The user of a sighting compass holds it at the cheek and glances down through a small lens at the scale, which is 48 mm from the lens. The figures should appear upright, enlarged and far enough away for a relaxed eye.

- Seat: a round pocket 12.7 mm across and 1.7 mm deep, ending at a flat shoulder with an 11.5 mm opening. The lens is cemented against the shoulder.
- Beyond the shoulder the surround rises 0.9 mm. Neither surface of the lens may stand out of its surround, as it lies folded against other parts.
- No defect or mark inside the 11.5 mm opening.
- Rain, -15 to +50 °C.
- 200,000 a year, at a few cents each.

For an upright, enlarged image the scale must lie just inside the focal length. I choose 55 mm: the image then stands 48 x 55 / (55 - 48) = 377 mm away, which is easy on the eye.

In acrylic, with an index of 1.49, two equal faces of 54 mm radius give that: 54 / (2 x 0.49) = 55 mm. Equal faces also mean the lens can't be cemented in the wrong way round. Moulding in polished cavities leaves nothing to grind, which is what the price needs.

Each face bulges 0.3 mm from a flat rim 1.2 mm thick. That keeps both inside the surround, by 0.6 mm above and 0.2 mm below. The rim is 12.5 mm across, with 0.1 mm a side for cement.

The gate sits on a flat cut 0.3 mm into the rim. A flat 0.5 mm deep would end exactly at the edge of the 11.5 mm opening, so the shoulder would hide it only while the lens sits dead centre: the 0.1 mm for cement would let it show by as much. The 0.3 mm flat stays at least 0.1 mm behind the shoulder. The gate's stub is trimmed to less than that depth, to keep it clear of the pocket's wall.

The part in FreeCAD (millimetres):

```python
"""Lens. Its flat rim, which bears on the seat's shoulder, lies on z = 0."""

import math

import FreeCAD as App
import Part
from FreeCAD import Vector

GATE_SINK = 0.3  # the lens is gated on a flat this deep, which takes the gate's stub
LENS_OPENING = 11.5
LENS_D = 12.5
LENS_EDGE = 1.2
LENS_CURVE = 54

r = LENS_OPENING / 2 - 0.1
sag = r * r / (2 * LENS_CURVE)
arc_r = (r * r + sag * sag) / (2 * sag)
mid_sag = sag - arc_r + math.sqrt(arc_r**2 - (r / 2) ** 2)  # the face's height at r / 2

top = Vector(0, 0, sag)
bottom = Vector(0, 0, -LENS_EDGE - sag)
rim = [
    Vector(r, 0, 0),
    Vector(LENS_D / 2, 0, 0),
    Vector(LENS_D / 2, 0, -LENS_EDGE),
    Vector(r, 0, -LENS_EDGE),
]
profile = Part.Wire([
    Part.Arc(top, Vector(r / 2, 0, mid_sag), rim[0]).toShape(),
    Part.LineSegment(rim[0], rim[1]).toShape(),
    Part.LineSegment(rim[1], rim[2]).toShape(),
    Part.LineSegment(rim[2], rim[3]).toShape(),
    Part.Arc(rim[3], Vector(r / 2, 0, -LENS_EDGE - mid_sag), bottom).toShape(),
    Part.LineSegment(bottom, top).toShape(),
])
lens = Part.Face(profile).revolve(Vector(0, 0, 0), Vector(0, 0, 1), 360)

# the gate's flat, behind the seat's shoulder
gate = Part.makeBox(
    LENS_D, 2 * LENS_D, 2 * LENS_D, Vector(LENS_D / 2 - GATE_SINK, -LENS_D, -LENS_D)
)

result = lens.cut(gate)
Part.show(result)
```
